On the back of a small toy robot, one cover has to trap the top of an arm and hide a 1 mm lead on its way into it. Measure from the robot's vertical axis and the deck it stands on, with +y to the back. The arm's top is 10.4 mm wide, a half-round centred at x = −24.7, z = 1.7, and comes in from the back as far as y = 28.9. Its tab, 4.4 mm wide and 1.2 mm thick, stands up there to z = 8.2. The deck offers a screw boss at (−12.3, 26.5), 4.8 mm across and 6 mm high, for a 2.3 mm screw, and a 2.6 mm peg at (−22.6, 8.6), 2.6 mm high. Walls with 0.5 mm root radii stand at y = 0.5 between x = −23.2 and −17, at x = −17 from there to y = 20.5, and at y = 30.5 from the middle out to x = −17.6. The lead arrives from the middle at y = 22.2. It gets only children's handling; we need 50,000 a year.

The arm decides the form: an arch with 5.4 mm inside radius, 0.2 mm clear of it, and a 1.2 mm wall. A slot 4.8 mm wide takes the arm's tab, so once the cover is down the arm can't pull out.

One screw is enough because the peg stops the cover turning. The screw goes through a cup with a 1.5 mm roof that sits over the deck's boss. A strap 5.6 mm wide ties the cup to the arch. The peg's hole is 2.8 mm, which leaves 0.2 mm of play.

A gap 2.4 mm wide and 2.6 mm high lets the lead in. Low rebates clear the root radii of the neighbouring walls, so the cover sits flat on the deck.

It is injection-moulded in ABS and parted at its rim. The core forms the whole underside and shuts off in the arm's mouth, so the mould needs no slide.

The part in FreeCAD (millimetres):

```python
"""Left shoulder."""

from math import radians, tan
import FreeCAD as App
import Part
from FreeCAD import Vector

WALL = 1.5
DRAFT = 0.7
SHUT_OFF = 3  # the lean of an opening's edges, where the mould's halves shut on each other
ROOT_R = 0.5
PLAY = 0.2
PEG_D = 2.6
CLEAR_D = 2.5
BOSS_D = 4.8
BOX_Y = 28.8
TOWER_H, TOWER_X, TOWER_Y = 10.6, 23.2, (-13.7, 0.5)
SPINE_X = 17
SPINE_Y = 20.5
ARM_X, ARM_W, ARM_Z = 24.7, 10.4, 1.7
ARM_BACK = BOX_Y + 0.1
CATCH_W = 4.4
CATCH_T = 1.2
BARREL_R, BARREL_Y, REAR_BARREL_Y = 6.6, 31.6, 13
REAR_EYE, REAR_EYE_H, REAR_PEG = (12.3, 26.5), 6, (22.6, 8.6)
EYELET_H = 3.3
LEAD_Y = 22.2
SWITCH_Y = 35
PACK_W = 9


def pad(xs, ys, span, draft=DRAFT):
    """A rectangular pad or pocket; it narrows by the draft on the way up."""
    inset = (span[1] - span[0]) * tan(radians(draft))
    # makeWedge tapers along y, so it is drawn lying down and then stood up
    block = Part.makeWedge(xs[0], span[0], -ys[1], -ys[1] + inset, xs[0] + inset,
                           xs[1], span[1], -ys[0], -ys[0] - inset, xs[1] - inset)
    block.rotate(Vector(0, 0, 0), Vector(1, 0, 0), 90)
    return block


def boss(spot, d, span, draft=DRAFT):
    """A round boss or cored hole; it narrows by the draft from span[0] to span[1]."""
    height = abs(span[1] - span[0])
    return Part.makeCone(d / 2, d / 2 - height * tan(radians(draft)), height,
                         Vector(*spot, span[0]), Vector(0, 0, span[1] - span[0]))


def wedge(low, high, span):
    """Lofts one straight-sided outline to another."""
    wires = [Part.makePolygon([Vector(x, y, z) for x, y in outline + outline[:1]]) for outline, z in zip((low, high), span)]
    return Part.makeLoft(wires, True, True)


def corners(xs, ys):
    return [(xs[0], ys[0]), (xs[1], ys[0]), (xs[1], ys[1]), (xs[0], ys[1])]


def wide(half, middle=0):
    return middle - half, middle + half


def barrel(r, ys):
    """The arch over the right shoulder, lying along y, with draft on its flanks and ends."""
    lean = ARM_Z * tan(radians(1.5))
    left, right = Vector(ARM_X - r, ys[0], ARM_Z), Vector(ARM_X + r, ys[0], ARM_Z)
    flanks = Part.makePolygon([left, Vector(ARM_X - r - lean, ys[0], 0), Vector(ARM_X + r + lean, ys[0], 0), right])
    crown = Part.Arc(right, Vector(ARM_X, ys[0], ARM_Z + r), left).toShape()
    section = Part.Face(Part.Wire(flanks.Edges + [crown]))
    arch = section.extrude(Vector(0, ys[1] - ys[0], 0))
    return arch.common(pad(wide(r + 2, ARM_X), ys, (0, TOWER_H)))


def shoulder_room():
    """What the core leaves open under the right rear shoulder: the arm's mouth and the way in for the lead."""
    room = barrel(ARM_W / 2 + PLAY, (REAR_BARREL_Y + WALL, BARREL_Y + 6))
    room = room.fuse(wedge(corners((SPINE_X + 1.6, 28.4), (TOWER_Y[1] + 1.8, REAR_BARREL_Y + 2.4)),
                           corners((SPINE_X + 1.8, 22.2), (TOWER_Y[1] + 2, REAR_BARREL_Y + 2.2)),
                           (0, TOWER_H - 2 * WALL)))
    room = room.fuse(pad((SPINE_X - 1, ARM_X - 3), wide(1.2, LEAD_Y), (0, 2.6))).removeSplitter()
    room = room.cut(boss(REAR_PEG, BOSS_D + 0.2, (TOWER_H, 0)))
    # rebates that clear the root radii of the deck's walls: the tower's at y = 0.5 and x = 17, the switch housing's at y = 30.5
    gap, housing = ROOT_R + 0.1, SWITCH_Y - PACK_W / 2
    room = room.fuse(pad((SPINE_X - 1, TOWER_X + 1), (TOWER_Y[1] - 1, TOWER_Y[1] + gap), (0, ROOT_R), SHUT_OFF))
    room = room.fuse(pad((SPINE_X - 1, SPINE_X + gap), (TOWER_Y[1] - 1, SPINE_Y), (0, ROOT_R), SHUT_OFF))
    room = room.fuse(pad(wide(3, REAR_EYE[0]), wide(gap, housing), (0, ROOT_R), SHUT_OFF))
    return room.removeSplitter()


def make_right_shoulder():
    shoulder = barrel(BARREL_R, (REAR_BARREL_Y, BARREL_Y))
    shoulder = shoulder.fuse(wedge(corners((SPINE_X + PLAY, 30.4), (TOWER_Y[1] + 0.4, REAR_BARREL_Y + 4.4)),
                                   corners((SPINE_X + PLAY + 0.15, 23), (TOWER_Y[1] + 0.6, REAR_BARREL_Y + 3.6)),
                                   (0, TOWER_H - WALL)))
    shoulder = shoulder.fuse(pad((REAR_EYE[0], ARM_X - BARREL_R + 1), wide(2.8, REAR_EYE[1]), (0, EYELET_H)))
    # a cup that is screwed down on the deck's boss
    shoulder = shoulder.fuse(boss(REAR_EYE, BOSS_D + 2.6, (0, REAR_EYE_H + WALL))).removeSplitter()
    shoulder = shoulder.cut(boss(REAR_EYE, BOSS_D + 0.3, (0, REAR_EYE_H)))
    shoulder = shoulder.cut(Part.makeCylinder(CLEAR_D / 2, WALL, Vector(*REAR_EYE, REAR_EYE_H)))
    shoulder = shoulder.cut(shoulder_room())
    shoulder = shoulder.cut(boss(REAR_PEG, PEG_D + PLAY, (0, 6.4)))
    shoulder = shoulder.cut(pad(wide(CATCH_W / 2 + PLAY, ARM_X), (ARM_BACK - 0.1, ARM_BACK + CATCH_T + PLAY),
                                (ARM_Z + 4, TOWER_H), -DRAFT))
    return shoulder.removeSplitter()


result = make_right_shoulder().mirror(Vector(0, 0, 0), Vector(1, 0, 0))
Part.show(result)
```
